Lid of the sealed battery case in an underwater robot. It closes over twelve lithium-ion cells and a protection board.

Datum: middle of the base's flat top face, z up; mm.

- Base: a 3 mm cord seal lies 3.6 outside a rectangle of 196 × 54 with corners of radius 6. Holes for 3.5 mm screws at x ±17, ±51, ±85 with y ±37.5, and at (±108.5, ±17).
- Cell pack: 139.2 × 48, 75 high, centred at x −24. It must not rattle.
- Two sockets at (84, ±13) and a relief vent at (65, 0), all M12, pointing up, each with an outside flange 19.5 across on an O-ring and a nut inside.
- A water duct passes overhead at z 84, over x ±54 only; a wall stands ahead at y −43.
- Outside pressure 0.049 N/mm² at 5 m. Inside, the vent opens at 0.3 bar.
- Flame retardant to V-0.
- One per robot, 30,000 robots a year.

Cells call for a V-0 material, and depth for a tough one, so the cover is moulded in PC-ABS V0 as a deep tray with 3 mm walls. Its long sides are 78 mm high inside; clamped all round they see about 0.5 × 0.049 × 78² / 9 = 17 MPa. Inside corners have a radius of 1.5 mm, where that bending peaks.

The top is at 81, 3 mm below the duct. Inside, the roof is flat, at 78, 3 mm over the pack. Ribs from it down to the pack at 75 would only touch: with pack and cover each up to 0.3 mm off, the pack could rattle by 0.6 mm, or hold the flange off its seal by as much. So the roof presses on two strips of soft V-0 silicone foam, 139 × 7 and 5 mm thick, stuck along the pack's two long upper edges; the 3 ± 0.6 mm left there squeezes the foam by 28 to 52%. At some 0.03 to 0.1 N/mm², its 1950 mm² hold the pack, which weighs about 9 N, with 60 to 195 N. The strips leave the middle free for the cells' leads.

A flange 15 mm wide and 3.5 mm thick presses on the cord. If the cells vent, 0.3 bar lifts the cover with about 370 N, or 23 N on each of the 16 screws; the foam adds up to 12 N. The roof round the three fittings is flat, so that their O-rings seal on it.

CAD program (build123d, mm):

```python
"""Battery cover."""

import math
from build123d import *

TUB_WALL = 3
DRAFT = 1
FINE = 0.6  # draft of the long walls
TUB_CORNER = TUB_WALL / 2
BIG, MID, SMALL = 4.2, 3.5, 2.9  # A4 screws for plastics
CLEAR = {BIG: 4.6, MID: 3.9, SMALL: 3.3}
SIDES = (1, -1)
ALL = (-math.inf, math.inf)
FLANGE = 15
SCREW_OUT = 10.5
SCREW_PITCH = 34
GLAND_HOLE = 12.4
BATTERY = (196, 54)
BATTERY_Z = (109, 113, 194)
SOCKETS = [(84, 13), (84, -13)]
VENT = (65, 0)


def lean(height, draft=DRAFT):
    return abs(height) * math.tan(math.radians(draft))


def paired(places):
    return [(s * x, y) for x, y in places for s in SIDES]


def oblong(width, length, r=0, at=(0, 0)):
    return [(at[0] + i * width / 2, at[1] + j * length / 2, r) for i, j in ((-1, -1), (1, -1), (1, 1), (-1, 1))]


def outline(corners, z=0, inset=0):
    """A closed outline through corners (x, y, radius), listed anticlockwise, moved inward by inset."""
    points, turns = [Vector(*c[:2], z) for c in corners], []
    for k, corner in enumerate(corners):
        a, b = (points[k] - points[k - 1]).normalized(), (points[(k + 1) % len(points)] - points[k]).normalized()
        way, inward = math.copysign(1, a.cross(b).Z), Vector(0, 0, 1).cross(a + b) / (1 + a.dot(b))
        tip = points[k] + inward * inset
        if len(corner) > 2 and corner[2]:
            r = max(corner[2] - way * inset, 0.2)
            reach, centre = r * abs(a.cross(b).Z) / (1 + a.dot(b)), tip + inward * (way * r)
            turns.append((tip - a * reach, centre + (tip - centre).normalized() * r, tip + b * reach))
        else:
            turns.append((tip,))
    edges = []
    for before, turn in zip(turns[-1:] + turns, turns):
        edges += [Edge.make_line(before[-1], turn[0]), *([Edge.make_three_point_arc(*turn)] if len(turn) > 1 else [])]
    return Wire(edges)


def prism(corners, z0, z1, draft=DRAFT, inset=0):
    """An outline at z0, drawn to z1, narrowing by its draft."""
    if not draft:
        return Solid.extrude(Face(outline(corners, z0, inset)), (0, 0, z1 - z0))
    return Solid.make_loft([outline(corners, z0, inset), outline(corners, z1, inset + lean(z1 - z0, draft))], ruled=True)


def turned(*profile):
    """A profile (diameter, z), revolved about z."""
    return Solid.revolve(Face(Wire.make_polygon([(d / 2, 0, z) for d, z in profile])), 360, Axis.Z)


def peg(d, z0, z1, at=(0, 0), draft=FINE):
    """A round boss or core pin, d across at z0, narrowing toward z1."""
    return Pos(*at) * turned((0, z0), (d, z0), (d - 2 * lean(z1 - z0, draft), z1), (0, z1))


def bore(d, z0, z1, at=(0, 0)):
    return peg(d, z0, z1, at, 0)


def sharp_edges(shape, inside, x=ALL, y=ALL, z=ALL):
    """The sharp inside or outside edges of a shape that lie within these ranges."""
    faces, found = {}, []
    for face in shape.faces():
        for edge in face.edges():
            faces.setdefault(edge, []).append(face)
    for edge, pair in faces.items():
        if len(pair) == 2 and all(low - 0.02 < v < high + 0.02 for t in (0, 0.5, 1) for v, (low, high) in zip(edge @ t, (x, y, z))):
            a, b = (face.normal_at(edge @ 0.5) for face in pair)
            if a.get_angle(b) > 40 and shape.solid().is_inside(edge @ 0.5 + (a - b).normalized() * 0.05) == inside:
                found.append(edge)
    return found


def screw_row(count, middle=0):
    """Places along a sealed flange, close enough to keep its cord squeezed."""
    return [middle + SCREW_PITCH * (k - (count - 1) / 2) for k in range(count)]


def battery_plan():
    return oblong(*BATTERY, 6)


def battery_screws():
    return [(x, s * (BATTERY[1] / 2 + SCREW_OUT)) for x in screw_row(6) for s in SIDES] + paired([(BATTERY[0] / 2 + SCREW_OUT, y) for y in screw_row(2)])


height = BATTERY_Z[2] - BATTERY_Z[1]
with BuildPart() as cover:
    add([prism(battery_plan(), 0, height, FINE, -TUB_WALL), prism(battery_plan(), 0, 3.5, DRAFT, -FLANGE)])
    add(prism(battery_plan(), 0, height - TUB_WALL, FINE), mode=Mode.SUBTRACT)  # its flat roof presses on foam strips, 5 thick, on the cell pack
    fillet(sharp_edges(cover.part, True), TUB_CORNER)
    add([bore(CLEAR[MID], 0, 3.5, at) for at in battery_screws()] + [bore(GLAND_HOLE, height - TUB_WALL, height, at) for at in (*SOCKETS, VENT)], mode=Mode.SUBTRACT)

result = cover.part
```
